On a machine slide, the feed screw's two thrust bearings sit in a support block and must be held in from the front without play, although bearing pairs vary slightly in width. Measured from the screw's axis and the block's front face, the block has a 35 mm bore and four M4 threads, 9 mm deep, at ±16.5 mm both ways. The first bearing's face lies 2 mm inside the bore; its fixed outer ring reaches in to 28.5 mm diameter, and its inner ring turns with the 20 mm screw. The screw can pull forward with 8 kN at the motor's peak. A moving bracket comes within 14 mm of the face, and 15 mm buffers stand 34 mm to each side, 14 mm below the axis. We need 60 a year.

The part must press on the outer ring only and carry 8 kN into four M4 screws. That is 2 kN each, or 228 MPa on 8.78 mm², which ordinary screws take.

I mill it from C45 flat bar in two set-ups and blacken it. The plate is 43 mm square, which leaves 5 mm to the buffers. It is 6 mm thick; with 4 mm screw heads on top it reaches 10 mm, so the bracket still clears by 4.

A 34.9 mm spigot, 2 mm long, enters the bore. It is recessed to 29 mm, so only its rim touches, and it touches the outer ring. The spigot's end is left long and ground to the measured bearing pair, so that it nips the rings by 0.02 mm. Without that step, normal width variation would leave them loose or overloaded. The 22 mm hole gives the screw 1 mm all round.

The part in build123d (millimetres):

```python
"""Bearing cover. Origin: on the screw's axis, in the face toward the support."""

from math import radians, tan
from typing import NamedTuple
from build123d import *

CLEARANCE = {4: 4.5, 5: 5.5, 6: 6.6, 8: 9, 10: 11}
COUNTERBORE = {4: 8, 5: 9.5, 6: 11, 8: 14, 10: 18}
DRILL_POINT = 140
LEAD_IN = 0.5
FLOAT = 0.5  # a slot lets its dowel move so far each way
FORE = (1, 0, 0)
AFT = (-1, 0, 0)
BOTH = (-1, 1)


class Bearing(NamedTuple):
    """Bore, outside and width, and the diameters of the inner and the outer ring's shoulder."""
    bore: float
    outside: float
    width: float
    inner: float
    outer: float


THRUST = Bearing(15, 35, 11, 21.5, 28.5)  # 7202
LID_SIZE, LID_T, LID_R, LID_SPIGOT, LID_SCREW, LID_BORE = 43, 6, 5, 2, 16.5, 22


class Holes(NamedTuple):
    """Like holes: their mouths, the way in, the drilled size, and a thread, a counterbore or a reamed length; a slot is that length milled out each way."""
    places: list
    way: tuple
    d: float
    depth: float
    through: bool = False
    thread: float = 0
    thread_depth: float = 0
    sink_d: float = 0
    sink: float = 0
    reamed: float = 0
    slot: tuple = ()


def cleared(size, places, way, depth, sink=0):
    return Holes(places, way, CLEARANCE[size], depth, True, sink_d=COUNTERBORE[size] if sink else 0, sink=sink)


LID_SCREWS = [(i * LID_SCREW, j * LID_SCREW) for i in BOTH for j in BOTH]
LID_HOLES = [cleared(4, [(LID_T, y, z) for y, z in LID_SCREWS], AFT, LID_T)]
ON_END = (Align.CENTER, Align.CENTER, Align.MIN)


def toward(place, way):
    """A place whose z axis points along way."""
    return Plane(origin=place, z_dir=way).location


def outline(corners, plane=Plane.XY):
    """A sketch through corners (u, v) or (u, v, radius)."""
    with BuildSketch(plane) as sketch:
        Polygon(*[corner[:2] for corner in corners], align=None)
        for u, v, *radius in corners:
            if radius:
                fillet(sketch.vertices().sort_by_distance((u, v, 0))[0], radius[0])
    return sketch.sketch


def oblong(length, width, plane):
    with BuildSketch(plane) as sketch:
        SlotOverall(length, width)
    return sketch.sketch


def mirrored(half):
    """A whole outline from its half on the +u side."""
    return half + [(-u, *rest) for u, *rest in reversed(half)]


def rod(d, x0, x1, mode=Mode.ADD):
    with Locations(toward((min(x0, x1), 0, 0), FORE)):
        Cylinder(d / 2, abs(x1 - x0), align=ON_END, mode=mode)


def drill(patterns):
    """Cuts holes: lead-in, thread, counterbore or reamed length, drilled length and point."""
    for h in patterns:
        r = h.d / 2
        if h.reamed and not h.slot:
            steps = [(h.sink_d / 2 + LEAD_IN, 0), (h.sink_d / 2, LEAD_IN), (h.sink_d / 2, h.reamed), (r, h.reamed)]
        elif h.thread:
            steps = [(h.thread / 2, 0), (h.thread / 2, h.thread_depth), (r, h.thread_depth)]
        elif h.sink:
            steps = [(h.sink_d / 2, -h.sink), (h.sink_d / 2, h.sink), (r, h.sink)]
        else:
            steps = [(r, 0)]
        tip = 0 if h.through else r / tan(radians(DRILL_POINT / 2))
        steps = steps[:-1] if steps[-1][1] == h.depth else steps + [(r, h.depth)]
        with BuildPart() as tool:
            revolve(outline([(0, steps[0][1]), *steps, (0, h.depth + tip)], Plane.XZ), Axis.Z)
        with Locations(*[toward(place, h.way) for place in h.places]):
            add(tool.part, mode=Mode.SUBTRACT)
        for place in h.places if h.slot else ():
            for width, depth, taper in ((h.sink_d, h.reamed, 0), (h.sink_d + 2 * LEAD_IN, LEAD_IN, 45)):
                extrude(oblong(2 * FLOAT + width, width, Plane(place, h.slot, h.way)), depth, taper=taper, mode=Mode.SUBTRACT)


FIXED_SHOULDER_D = 29
LID_OUTLINE = mirrored([(LID_SIZE / 2, -LID_SIZE / 2, LID_R), (LID_SIZE / 2, LID_SIZE / 2, LID_R)])
LID_SPIGOT_D = THRUST.outside - 0.1

with BuildPart() as lid:
    extrude(outline(LID_OUTLINE, Plane.YZ), LID_T, dir=FORE)
    rod(LID_SPIGOT_D, 0, -LID_SPIGOT)
    rod(FIXED_SHOULDER_D, 0, -LID_SPIGOT, Mode.SUBTRACT)
    rod(LID_BORE, 0, LID_T, Mode.SUBTRACT)
    drill(LID_HOLES)

result = lid.part
```
